Three switches behind the side panel of a camera drive need keys that a thumb can find and that keep dust out. Take y along the panel and depth from its inner face: the wall is 3 mm thick, thinned to 1.5 round the keys, with openings 10.6 mm high from y -28.4 to -7.4 (two switches, up and down) and from -0.2 to 13.3 (power). The switches stand 2.5 mm high on a board 3.5 mm behind the wall, at y -23.05, -12.75 and 6.55 on the openings' centre line, and 4.2 mm screw bosses at y -33 and 18 bound the space; 2,000 sets a year, used from frost to summer sun.

Silicone stays soft in frost and in sun, and one moulding can make keys, springs and seal together. The mould parts at the web, so it needs no slides.

A 0.5 mm web joins the keys and lets each one move. Round it runs a rim 1.2 mm wide and 3.9 mm high. The space is 3.5 mm, so the board squeezes the rim by 0.4 mm; that holds the keypad without glue and closes the openings against dust.

In front of each switch a 3 mm plunger ends 0.25 mm short of it, so the squeeze can't hold a key down. The keys clear their openings by 0.2 mm and end 0.5 mm below the panel's outer face, where a bag won't press them.

Up and down share one long key with a groove across its middle, 1 mm deep, so that either half can tilt alone. The symbols are sunk 0.15 mm and have no print to wear off.

CAD program (CadQuery, mm):

```python
"""Keypad. The panel's inner face is at x = -39.5, with depth toward +x; the openings' centre line is at z = 22, and y is the brief's."""

import cadquery as cq

case_w = 85
room_x = 39.5
panel_z = 22
key_w = 10.2
key_r = 2.6
key_sunk = 0.5
arrow_y, power_y = (-28.2, -7.6), (0, 13.1)
key_places = [arrow_y[0] + (arrow_y[1] - arrow_y[0]) / 4, arrow_y[1] - (arrow_y[1] - arrow_y[0]) / 4, sum(power_y) / 2]
keypad_y, keypad_w, keypad_rim, keypad_web, switch_h = (-30.5, 15.5), 16, 1.2, 0.5, 2.5
keypad_squeeze = 0.4
plunger_gap = 0.25
key_board_x = -36


def across_x(x, y=0):
    """The workplane's x and y are the piece's y and z; it faces +x, with its origin on the openings' centre line."""
    return cq.Workplane("YZ", origin=(x, y, panel_z))


def panel(x0, x1, y, w, r):
    """A block with rounded corners from x0 to x1, between the bounds y and w wide in z."""
    return across_x(x0, sum(y) / 2).rect(y[1] - y[0], w).extrude(x1 - x0).edges("|X").fillet(r)


top, split_y = -case_w / 2 + key_sunk, sum(arrow_y) / 2
keypad_end = key_board_x + keypad_squeeze

# rim, web and plungers
pocket_y = (keypad_y[0] + keypad_rim, keypad_y[1] - keypad_rim)
pocket = panel(-room_x + keypad_web, keypad_end + 1, pocket_y, keypad_w - 2 * keypad_rim, 3 - keypad_rim)
plungers = (
    across_x(-room_x)
    .pushPoints([(y, 0) for y in key_places])
    .circle(1.5)
    .extrude(key_board_x + room_x - switch_h - plunger_gap)
)
body = panel(-room_x, keypad_end, keypad_y, keypad_w, 3).cut(pocket).union(plungers)

# keys
for y in (arrow_y, power_y):
    body = body.union(panel(top, -room_x, y, key_w, key_r).faces("<X").edges().chamfer(0.4))
body = body.cut(across_x(top, split_y).rect(0.5, keypad_w).extrude(1))

for y, way in zip(key_places, (180, 0)):
    body = body.cut(across_x(top, y).transformed(rotate=(0, 0, way)).polygon(3, 4).extrude(0.15))

power = across_x(top, key_places[2])
power_mark = (
    power.circle(2.1).circle(1.5).extrude(0.15)
    .cut(across_x(top, key_places[2]).center(0, 1.5).rect(1.9, 2).extrude(0.15))
    .union(across_x(top, key_places[2]).center(0, 1.5).rect(0.6, 2.4).extrude(0.15))
)

result = body.cut(power_mark)
```
